Job: join a bought push-on wheel to its bearings on a small indoor teaching car. Two per car, so 600 a year.

Take the outer face of the outer bearing as z 0, positive toward the wheel. Two 684 bearings, bore 4 mm and inner ring 5.6 mm across, fill z -4 to 0 and z -10 to -6. They sit in plastic, so nothing may be pressed through their balls. The wheel's hub starts at z 1 and is open to z 12.6; its bore is 5.38 mm with two flats 3.68 apart. The wheel must pull off by hand while the axle stays in the bearings. Behind, a kingpin blocks everything beyond z -16.

A hard landing puts 16 N across the wheel's middle, at z 3.5.

The axle slides into the bearings and grips the wheel, so its two ends need different fits. I turn it in 303 stainless, which cuts cleanly and won't rust in a damp cupboard.

The journal is 3.99 mm, a sliding fit. Its shoulder is 5.4 mm, just inside the 5.6 mm inner ring, so it can't rub on the bearing's shield. The wheel's end keeps that diameter, with two milled flats 3.7 apart and 8.5 long. The 0.02 mm of interference holds the wheel but lets a hand pull it off.

An M2 screw and washer in the inner end keep the axle in. The journal is 10.3 mm long for a 10 mm stack, so the washer seats on the axle and can't clamp the bearings. The load bends it most at the outer bearing's middle: 16 x 5.5 / 6.2 = 14 MPa, which is little for steel.

CAD program (build123d, mm):

```python
"""Stub axle. Origin at the shoulder that bears on the outer bearing."""

from build123d import *

LEFT, RIGHT = SIDES = (-1, 1)
UP = (0, 0, 1)
DOWN = (0, 0, -1)
AFT = (1, 0, 0)
ON = (Align.CENTER, Align.CENTER, Align.MIN)
LEAD_IN, CHAMFER = 0.4, 0.3
JOURNAL_PLAY = 0.01  # axles slide into their bearings, so that nothing is pressed through the balls
POINT = 0.3  # of a 118 degree drill, in diameters
SHAFT_D, SHAFT_FLATS, FLATS_L = 5.4, 3.7, 8.5  # TT gearmotor shaft, which the wheels' bores take
FRONT_BEARING = (4, 5.6, 9, 4)  # 684: bore, inner ring, outside, width
BEARING_GAP, STUB_COLLAR = 2, 1
STUB_TAP = (2, 5.5, 1.6, 7)  # M2: diameter, thread, core, drilled
BEARING_SPAN = 2 * FRONT_BEARING[3] + BEARING_GAP
STUB_L = BEARING_SPAN + 0.3  # the end screw seats on the stub, not on the bearings


def place(origin, z_dir=UP, x_dir=None):
    return Location(Plane(origin, x_dir=x_dir or (AFT if abs(z_dir[0]) < 0.9 else (0, 1, 0)), z_dir=z_dir))


def wheel_flats(start):
    """What is milled away to leave the two flats of a TT wheel shaft."""
    with BuildPart() as flats:
        with Locations(*[(s * (SHAFT_FLATS + SHAFT_D) / 2, 0, start) for s in SIDES]):
            Box(SHAFT_D, 2 * SHAFT_D, FLATS_L, align=ON)
    return flats.part


def tapped_hole(d, thread, core, depth):
    """A blind tapped hole below z = 0, with the drill's point."""
    with BuildPart() as hole:
        with BuildSketch(Plane.XZ):
            Polygon((0, 0), (0, -depth - POINT * core), (core / 2, -depth), (core / 2, -thread), (d / 2, -thread), (d / 2, 0), align=None)
        revolve(axis=Axis.Z)
    return hole.part


journal, end = (FRONT_BEARING[0] - JOURNAL_PLAY) / 2, STUB_COLLAR + FLATS_L
with BuildPart() as stub:
    with BuildSketch(Plane.XZ):
        Polygon((0, -STUB_L), (journal - CHAMFER, -STUB_L), (journal, CHAMFER - STUB_L), (journal, 0), (SHAFT_D / 2, 0),
                (SHAFT_D / 2, end - LEAD_IN), (SHAFT_D / 2 - LEAD_IN, end), (0, end), align=None)
    revolve(axis=Axis.Z)
    add(wheel_flats(STUB_COLLAR), mode=Mode.SUBTRACT)
    with Locations(place((0, 0, -STUB_L), DOWN)):
        add(tapped_hole(*STUB_TAP), mode=Mode.SUBTRACT)

result = stub.part
```
